Inside a 230 V cabinet heater, four brass terminals have to be held and insulated from each other by at least 3 mm, while a fitter tightens the supply wires from the front with 0.8 N m. The block stands on a flat bed with three 2.5 mm pegs, 10 mm apart in a column, which narrow to 2.2 mm at their height of 14.5 mm; the middle one goes on for another 2.7 mm, to be heat-staked over the block. The terminals lie across that column, 5 and 15 mm above and below the middle peg; each is 15 mm long, 5 mm wide and 8 mm deep, with a 3.4 mm wire bore 3.2 mm from its rear face. Measured from the terminal's left end, where the supply wire enters, an M3 x 8 screw with a 5.5 mm head sits at 3 mm, and at 10 mm an M3 x 5 set screw for a 1.5 mm key, which must back out until the bore is clear but never fall out; 20,000 blocks are needed a year.

Four live terminals must be easy to reach with a driver and hard to touch or lose. I mould one block in flame-retardant PA6, with four cells 20 x 8 x 14.5 mm at 10 mm pitch, joined by a web with holes for the pegs.

Each terminal slides into a tunnel from the right. The tunnel's walls take the driver's torque, about 800 / 15 = 53 N at the terminal's ends. On the left a 2.5 mm end wall stops it, and a tapered hole guides the wire into the bore.

The clamp screw goes in through a 5.8 mm hole in front and also locks the terminal in its tunnel. With a wire gripped to 1.5 mm, the head lies 0.3 mm below the surface. A fingertip still reaches it there, so the block alone does not make it hard to touch: the heater's cover must do that, and the supply must be off before the cover is opened. Neighbouring holes are 4.2 mm apart, over the 3 mm asked.

Above the set screw a channel in the roof gives it room to back out. The key reaches it through a slot 2 mm wide, too narrow for the 3 mm screw to escape.

CAD program (FreeCAD, mm):

```python
"""Terminal body, lying on its back: the origin is at the middle peg on the bed, x points right, y up the column and z to the front."""

import math

import FreeCAD as App
import Part
from FreeCAD import Vector

DRAFT = 0.6
STRIP_AT, POLES, POLE_PITCH, CELL_L, CELL_W, PEG_D = (-21.5, 39), 4, 10, 20, 8, 2.5
CELL_FLOOR = 1.2
CELL_H = 14.5
FUNNEL = 8
INSERT_L, INSERT_W, INSERT_H, BORE_D, BORE_H = 15, 5, 8, 3.4, 3.2
CLAMP_SCREW_X, SET_SCREW_X, KEY_SLOT, KEY_RECESS = -4.5, 2.5, (4.5, 2), (6.4, 4.6)
POLE_SCREW = 3
SET_SCREW_L = 5
POLE_ZS = [STRIP_AT[1] + (k - (POLES - 1) / 2) * POLE_PITCH for k in range(POLES)]


def outline(length, width, z, radius=0):
    """A rectangle about the z axis, with rounded corners if a radius is given."""
    x, y = length / 2 - radius, width / 2 - radius
    corners = [Vector(x, y, z), Vector(-x, y, z), Vector(-x, -y, z), Vector(x, -y, z)]
    if not radius:
        return Part.makePolygon(corners + corners[:1])
    arcs = [Part.makeCircle(radius, corner, Vector(0, 0, 1), 90 * i, 90 * (i + 1)) for i, corner in enumerate(corners)]
    edges = []
    for arc, following in zip(arcs, arcs[1:] + arcs[:1]):
        edges += [arc, Part.makeLine(arc.valueAt(arc.LastParameter), following.valueAt(following.FirstParameter))]
    return Part.Wire(edges)


def pad(length, width, start, end, radius=0):
    """A block from one level to another; the draft narrows it on the way."""
    inset = abs(end - start) * math.tan(math.radians(DRAFT))
    far_radius = radius - inset if radius else 0
    near = outline(length, width, start, radius)
    far = outline(length - 2 * inset, width - 2 * inset, end, far_radius)
    return Part.makeLoft([near, far], True, True)


def circle(d, depth, draft, at, direction):
    """A round pocket that narrows along its direction."""
    return Part.makeCone(d / 2, d / 2 - depth * math.tan(math.radians(draft)), depth, at, direction)


def bar(width, low, high, start, end, y):
    """A drafted bar along x, from start to end."""
    block = pad(high - low, width, start, end)
    return block.rotated(Vector(0, 0, 0), Vector(0, 1, 0), 90).translated(Vector(0, y, (low + high) / 2))


def terminal_tunnels():
    """A tunnel for each insert, with a channel in its roof into which the set screw backs until the bore is clear."""
    tunnels = []
    for y in poles:
        tunnels.append(bar(INSERT_W + 0.6, CELL_FLOOR - 0.2, CELL_FLOOR + INSERT_H + 0.3,
                           CELL_L / 2, -INSERT_L / 2, y))
        tunnels.append(bar(POLE_SCREW + 0.8, INSERT_H, CELL_FLOOR + BORE_H + BORE_D / 2 + SET_SCREW_L + 0.2,
                           CELL_L / 2, SET_SCREW_X - POLE_SCREW / 2 - 0.4, y))
    return tunnels


def terminal_funnels():
    return [circle(BORE_D + 1, (CELL_L - INSERT_L) / 2, FUNNEL,
                   Vector(-CELL_L / 2, y, CELL_FLOOR + BORE_H), Vector(1, 0, 0)) for y in poles]


poles = [z - STRIP_AT[1] for z in POLE_ZS]
up, down = Vector(0, 0, 1), Vector(0, 0, -1)

cells = [pad(CELL_L, CELL_W, 0, CELL_H, 0.6).translated(Vector(0, y, 0)) for y in poles]
spine = pad(PEG_D + 2.5, (POLES - 1) * POLE_PITCH, 0, CELL_H)
body = spine.multiFuse(cells).removeSplitter()

pockets = [circle(PEG_D + 0.2, CELL_H, DRAFT, Vector(0, y + POLE_PITCH / 2, 0), up) for y in poles[:-1]]
pockets += terminal_tunnels()
pockets += terminal_funnels()
screw_floor = CELL_FLOOR + INSERT_H + 0.1
pockets += [circle(5.8, CELL_H - screw_floor, DRAFT, Vector(CLAMP_SCREW_X, y, CELL_H), down) for y in poles]
for size, floor in ((KEY_RECESS, CELL_H - 1.5), (KEY_SLOT, screw_floor)):
    pockets += [pad(*size, CELL_H, floor).translated(Vector(SET_SCREW_X + 0.4, y, 0)) for y in poles]

result = body.cut(pockets).removeSplitter()
Part.show(result)
```
